- A coloured line down each front corner of a charging cabinet. It carries no load.
- It lies on a flat steel bevel, 33.1 mm wide, which is turned 25° from the cabinet's front. The left bevel mirrors the right one. From 121 to 970 mm its inner edge is a bend of 115° with an outside radius of 4 mm, so the flat ends 6.3 mm before that edge.
- Datum: the bevel's outer edge at the top of the cabinet; heights are above ground.
- Seen from the front, that edge is upright down to 1327 mm, then moves 71.5 mm inward by 973 mm, and is upright again below. Between them it runs straight at 15°, with a radius of 330 mm at both ends. In the bevel's own plane, widths are longer by 1/cos 25°.
- The bevel is free from 121 mm up to the roof's overhang at 2110 mm.
- Sun, rain, road salt, -25 to 45 °C.
- 1600 a year, half for each side.

This strip only has to follow the bevel's line and stay on it. Over nearly 2 m the material matters. Across 50 K, steel grows 1984 × 12e-6 × 50 = 1.2 mm, and aluminium would grow 2.3 mm and strain the bond. I therefore cut it from the same steel as the body, DC01, 2 mm thick, electro-galvanise it against the road salt, and powder coat it in its own colour.

Seen from the front the strip is 19 mm wide, which makes 21 mm in its own plane. It begins 4.4 mm from the bevel's outer edge and leaves 7.7 mm at the inner one. Both its edges repeat the body's curve, so these margins stay the same through the waist.

The strip sits toward the outer edge because of the bend at the inner one. Up to 970 mm that bend takes 6.3 mm of the bevel, so the strip ends 7.7 - 6.3 = 1.4 mm before it and lies wholly on the flat. Only 5 mm further in, seen from the front, it would overhang the bend by 4.1 mm, unbonded and open to water and salt.

It runs from 121 to 2105 mm and ends at least 5 mm below the roof.

The bevel is flat, so the trim needs no bend. Turned over, the same blank fits the other corner, and one laser program serves all 1600. It is bonded on, and no holes pierce the skin.

The model, in FreeCAD:

```python
"""Edge trim."""

from math import cos, radians, sin, sqrt, tan

import FreeCAD as App
import Part
from FreeCAD import Vector

Z = Vector(0, 0, 1)
HALF = 400
SEAM_X = 360  # between side wall and cheek
CHEEK_X = 480
SLANT = 25
SLOPE = tan(radians(SLANT))
WAIST = (CHEEK_X - SEAM_X) / (1 / SLOPE - SLOPE)  # the front narrows by this on each side
WAIST_Z, WAIST_H, WAIST_ANGLE, WAIST_R = 1150, 360, 15, 330
WAIST_LOW, WAIST_TOP = WAIST_Z - WAIST_H / 2, WAIST_Z + WAIST_H / 2
LOW_HALF = HALF - WAIST
TRIM_FROM, TRIM_TO, TRIM_T, TRIM_TOP = 4, 23, 2, 2105  # it ends before the bend at the bevel's inner edge
PLINTH_H = 118
FLOOR_T = 3
FLOOR_Z = PLINTH_H + FLOOR_T


def waist_line(inset=0):
    """The two corners (y, z) of the front's edge, lower first; WAIST_R rounds them."""
    rise = WAIST / 2 / tan(radians(WAIST_ANGLE))
    return [(LOW_HALF - inset, WAIST_Z - rise), (HALF - inset, WAIST_Z + rise)]


def narrowing(z):
    """How far the front's edge lies inside the side wall at that height."""
    if z < WAIST_Z:
        return WAIST - narrowing(2 * WAIST_Z - z)
    angle, corner = radians(WAIST_ANGLE), waist_line()[1][1]
    run = max(corner + WAIST_R * tan(angle / 2) - z, 0)
    return WAIST_R - sqrt(WAIST_R**2 - run**2) if run < WAIST_R * sin(angle) else (corner - z) * tan(angle)


def waist_band(rear, fore, low, top):
    """A face between two edges, each a function of the narrowing."""
    start, end = max(low, WAIST_LOW), min(top, WAIST_TOP)
    heights = [start + (end - start) * k / 16 for k in range(17)]

    def point(edge, z):
        return Vector(edge(narrowing(z)), z, 0)

    def side(edge):
        """The edge's pieces, lowest first."""
        pieces = []
        if start > low:
            pieces.append(Part.makeLine(point(edge, low), point(edge, start)))
        curve = Part.BSplineCurve()
        curve.interpolate([point(edge, z) for z in heights])
        pieces.append(curve.toShape())
        if top > end:
            pieces.append(Part.makeLine(point(edge, end), point(edge, top)))
        return pieces

    bottom_line = Part.makeLine(point(rear, low), point(fore, low))
    top_line = Part.makeLine(point(fore, top), point(rear, top))
    return Part.Face(Part.Wire([bottom_line] + side(fore) + [top_line] + side(rear)[::-1]))


COS = cos(radians(SLANT))

band = waist_band(lambda d: (d + TRIM_FROM) / COS, lambda d: (d + TRIM_TO) / COS, FLOOR_Z, TRIM_TOP)

result = band.extrude(Z * TRIM_T)
Part.show(result)
```
